A drone's 10 litre tank, 11 kg when full, rests on this piece between two cross tubes. From the tank's centre, the 16 mm tubes run along x at y = ±139.7, with bolt holes for M4 at x = −70, 0 and 70. The tank's base is 254 × 260 mm, with edges rounded to 10 mm; below it hangs a sump of 212 × 218 mm with 20 mm corners, which has to drop through from above. The moulded tank may come out 2 % oversize. Tube joints stand higher than the tubes beyond x = ±103. A cable tie goes round the front tube, at y = −139.7, at x = 84. Liquid fertiliser may spill over it. 200 are needed a year.

This can be a flat frame: the sump locates the tank and the rim carries it. I laser-cut it from 2 mm 6061-T6 and anodise it against fertiliser, with no tool and no bends.

The opening is 221 × 227 mm, 4.5 mm larger than the sump on every side. An oversize tank still drops in, since 2 % of 218 mm is 4.4 mm in all.

Ears 200 mm wide reach over the tubes and stay inside the joints. They carry most of the weight: half of 108 N, about 23 mm from the tube, is 1.2 N m over a 200 mm width, or about 10 MPa with the holes taken off. The side strips are only 16.5 mm wide and will sag a little, which passes their share to the ends.

Six 4.5 mm holes take the bolts, and a 6 mm notch in the front edge leaves room for the cable tie.

The part in CadQuery (millimetres):

```python
"""Tank tray."""

import math
import cadquery as cq

CLEAR = {3: 3.4, 4: 4.5, 5: 5.5}
JOINT_R = 234
BLOCK_SCREW_X = (-74, -49, -24)
LEG_R = JOINT_R + (BLOCK_SCREW_X[1] + BLOCK_SCREW_X[2]) / 2
LEG_XY = LEG_R / math.sqrt(2)
TRAY_EAR = (200, 296)
TRAY_BOLT_X = (-70, 0, 70)
TRAY_T, TRAY_PLAY = 2, 4.5  # room for a tank that shrinks 2 % less than planned
TANK_W = 254
TANK_CORNER = 20
SUMP_W = 212
SUMP_L = 218
TEE_TIE_X = 84
BOTH = (1, -1)
TRAY_BOLTS = [(x, side * LEG_XY) for side in BOTH for x in TRAY_BOLT_X]

window = (
    cq.Workplane("XY")
    .rect(SUMP_W + 2 * TRAY_PLAY, SUMP_L + 2 * TRAY_PLAY)
    .extrude(TRAY_T)
    .edges("|Z")
    .fillet(TANK_CORNER + TRAY_PLAY)
)
# room for the hose tee's tie
tie_slot = cq.Workplane("XY").center(TEE_TIE_X, -TRAY_EAR[1] / 2).slot2D(32, 6, 90).extrude(TRAY_T)

tray = (
    cq.Workplane("XY")
    .rect(TANK_W, TANK_W - 6)
    .extrude(TRAY_T)
    .union(cq.Workplane("XY").rect(*TRAY_EAR).extrude(TRAY_T))
    .edges("|Z")
    .fillet(6)
    .cut(window)
    .cut(tie_slot)
    .faces(">Z")
    .workplane(origin=(0, 0, 0))
    .pushPoints(TRAY_BOLTS)
    .hole(CLEAR[4])
)

result = tray
```
